Current must leave a laminated solar panel at its rear edge, and go on into a lead that wears and gets replaced.

Taking the upper rear edge of the panel's 4 mm backing board as datum:

- Inside the laminate, a cell ribbon 2.5 mm wide ends 2.5 mm short of the edge. Its upper face is 0.35 mm above the board.
- A white strip lies over this place, with its lower face 0.65 mm above the board.
- The outer lead is 5 mm wide and comes up from under the board. It must be possible to solder a new one on without opening the laminate.
- Nothing may stand below the board's underside.
- The current is 1 A.
- Both ends are soldered; 20,000 a year.

If the lead itself ran into the laminate, a worn one would mean a new panel. So a short piece stays in the panel for good and offers a joint outside.

It is flat copper wire, 5 x 0.15 mm, tinned and bent once. At that thickness it fits between ribbon and white strip, with 0.15 mm left above it. Inside, it reaches 7.5 mm from the edge and overlaps the ribbon by 5 mm.

Outside, it turns down over the board's edge on a radius of 0.5 mm. The leg stands 0.4 mm off the edge and ends 0.4 mm above the underside, so it never reaches below the board. That gives enough height for a lead to overlap it by 3 mm over the full 5 mm width, in the open where an iron can reach.

CAD program (build123d, mm):

```python
"""Output tab. The panel's rear edge is at x = 0, and the lowest ribbons lie on z = 0."""

from build123d import *

BOARD = 4
RIBBON_T = 0.15
RIBBON_R = 0.5
BUS_W, BUS_FROM_END = 5, 5  # width of tab and lead; from the panel's edge to the middle of the joint with the cell ribbon
LEAD_UNDER = 70
BACKSHEET_T = 0.1
FILM_T = 0.25
STRING_Z = BACKSHEET_T + FILM_T - RIBBON_T  # from the backing up to the lowest ribbons
LEAD_BEND = (-LEAD_UNDER, -STRING_Z - BOARD - RIBBON_T / 2)
OUTPUT_TAB_LINE = [(-BUS_FROM_END - BUS_W / 2, 1.5 * RIBBON_T), (RIBBON_R, 1.5 * RIBBON_T), (RIBBON_R, LEAD_BEND[1] + RIBBON_R)]


def bent_section(line, thickness, radius, plane=Plane.XZ):
    """The section of a strip along its middle line; radius is that of the middle line."""
    with BuildSketch(plane) as section:
        with BuildLine():
            FilletPolyline(*line, radius=radius)
        trace(line_width=thickness)
    return section.sketch


with BuildPart() as tab:
    extrude(bent_section(OUTPUT_TAB_LINE, RIBBON_T, RIBBON_R), amount=BUS_W / 2, both=True)

result = tab.part
```
